A raised edge keeps spilt liquid on a workstation's stainless deck. Most of it exists as one bent bar, 6 mm high and 6 wide, but it is open at the front. This part closes the gap.

1. Datum: the middle of the gap, and the deck's front cover plane.
2. The bent bar's ends are at 680 mm to each side, and may stray by 5 mm in all. Behind each end the bar runs straight for about 40 mm.
3. The bar's front face lies 27 mm behind the datum plane. A door comes down in front, and its rear edge reaches 18 mm.
4. A litre spilt lies less than 1 mm deep. The joint must be tight.
5. Exposure: water, reagents, wiping with 70% ethanol.
6. 40 a year.

A bar cut to fit between the ends would leave a gap or not go in, because the ends stray by 5 mm. So this one lies in front of them and laps each by 20 mm: 1,360 + 2 x 20 = 1,400 mm. With the whole error at one end, 15 mm of lap is still left for the sealing adhesive.

There are 9 mm between the door and the bent bar. A 6 mm square bar fits with 3 mm left to the door, and its height matches the rest of the kerb, far above a spill of 1 mm. It is 316 stainless for the reagents, sawn from stock and passivated. It has no holes or bends, since adhesive holds it to the deck and drilling would only make leaks.

The part in CadQuery (millimetres):

```python
"""Front kerb.

X = 0 is the workstation's left side, 830 mm left of the middle of the gap.
Y = 0 is the front cover plane, with +Y to the rear, and Z = 0 is the top of the deck.
"""

import cadquery as cq

CORNER = 95
OPENING = (CORNER, 1565)
X_MID = sum(OPENING) / 2
KERB = 6
KERB_YS = (30, 140, 1154)
FRONT_KERB_L = 1400

result = (
    cq.Workplane("XY")
    .center(X_MID, KERB_YS[0] - KERB)
    .box(FRONT_KERB_L, KERB, KERB, centered=(True, True, False))
)
```
